Thermocouple terminals behind a vacuum furnace need shade from the heat at its rear, which faces them on the cell's axis 114 mm ahead of the mounting flange. Measured from the flange's vacuum face and that axis, the terminals are two 5 mm barrels, 19 mm out and 4.2 mm either side of a radial centre plane, from 20.5 to 28.5 mm ahead; their screw heads are 3 mm across, reach 25.4 mm from the axis and are turned from outside, and the wires run forward to 34 mm and then inward. The shade can stand only on the terminals' own port tube, 15.95 mm across, centred 19 mm out and ending 13 mm ahead. It must stay 1 mm off the terminals, within 30 mm of the axis and within 18 mm of the centre plane. It sees 1e-10 mbar and a 250 °C bake; 60 are made a year.

Shade is needed in front of the terminals, with the outer side open for a key and the inner side for the wires. A bridge of 1.21 mm 316L sheet does this, laser cut and folded, with its feet welded to the port.

The feet are 8 mm high and touch the port's sides from 2 to 10 mm ahead of the flange face. Above them the legs lean outward and pass the barrels' rear ends with 2.9 mm to spare. Straight legs would leave 1.3 mm, close to the 1 mm limit.

The top lies 44 mm ahead, beyond the wires' turn at 34 mm. It starts 8.5 mm from the axis. A line from the centre of the furnace's rear to a barrel's inner rear edge crosses it at 16.5 × 70 / 93.5 = 12.4 mm, so the barrels are hidden from that centre.

The legs end 22.5 mm out, short of the screw heads. The top goes on in an arc to 27.8 mm and covers them. Its 5 mm notch falls between the two heads.

CAD program (FreeCAD, mm):

```python
"""Guard.

x runs outward from the cell's axis, y from the centre plane, and z forward from
the rear ends of the feet, which lie 2 mm ahead of the flange's vacuum face.
"""

import math

import FreeCAD as App
import Part
from FreeCAD import Vector

PLAY = 0.05
PORT_D = 16
GUARD_AT, GUARD_FOOT_AT, GUARD_FOOT, GUARD_T, GUARD_BEND = 44, 2, 8, 1.21, 1.3
GUARD_W, GUARD_IN, GUARD_LEG, GUARD_OUT = 28, 8.5, 14, 28
NOTCH_W, NOTCH_DEEP = 5, 7


def guard_line(off):
    """A line along the guard's sheet, from foot to foot, off outwards from its middle."""
    foot, top = (PORT_D - PLAY + GUARD_T) / 2, GUARD_AT - GUARD_FOOT_AT
    side = [(foot, 0), (foot, GUARD_FOOT), (GUARD_W / 2, top)]
    points = [Vector(GUARD_IN, y, z) for y, z in [(-y, z) for y, z in side] + side[::-1]]
    radius = GUARD_BEND + GUARD_T / 2
    ways = [(b - a).normalize() for a, b in zip(points, points[1:])]
    outwards = [Vector(1, 0, 0).cross(way) for way in ways]

    edges, start = [], points[0] + outwards[0] * off
    for i, corner in enumerate(points[1:-1]):
        half_turn = ways[i].getAngle(ways[i + 1]) / 2
        inward = (ways[i + 1] - ways[i]).normalize()
        centre = corner + inward * (radius / math.cos(half_turn))
        reach = radius * math.tan(half_turn)
        bend_start = corner - ways[i] * reach + outwards[i] * off
        bend_end = corner + ways[i + 1] * reach + outwards[i + 1] * off
        bend_middle = centre - inward * (bend_start - centre).Length
        edges.append(Part.LineSegment(start, bend_start).toShape())
        edges.append(Part.Arc(bend_start, bend_middle, bend_end).toShape())
        start = bend_end
    edges.append(Part.LineSegment(start, points[-1] + outwards[-1] * off).toShape())
    return edges


def guard_sheet():
    """The bent sheet of the guard, with its legs."""
    foot = (PORT_D - PLAY + GUARD_T) / 2
    ends = [
        Part.LineSegment(
            Vector(GUARD_IN, y - GUARD_T / 2, 0), Vector(GUARD_IN, y + GUARD_T / 2, 0)
        ).toShape()
        for y in (-foot, foot)
    ]
    edges = guard_line(GUARD_T / 2) + guard_line(-GUARD_T / 2) + ends
    section = Part.Face(Part.Wire(Part.sortEdges(edges)[0]))
    return section.extrude(Vector(GUARD_LEG, 0, 0))


def guard_peak(z):
    """What the guard's top has beyond the width of its legs."""
    root, half = GUARD_IN + GUARD_LEG, GUARD_W / 2 - 2 * GUARD_BEND
    a, b = Vector(root, -half, z), Vector(root, half, z)
    arc = Part.Arc(a, Vector(GUARD_OUT, 0, z), b).toShape()
    line = Part.LineSegment(b, a).toShape()
    return Part.Face(Part.Wire([arc, line])).extrude(Vector(0, 0, GUARD_T))


top = GUARD_AT - GUARD_FOOT_AT
guard = guard_sheet().fuse(guard_peak(top - GUARD_T / 2)).removeSplitter()
notch = Part.makeBox(
    2 * NOTCH_DEEP, NOTCH_W, 2 * GUARD_T,
    Vector(GUARD_OUT - NOTCH_DEEP, -NOTCH_W / 2, top - GUARD_T),
)

result = guard.cut(notch)
Part.show(result)
```
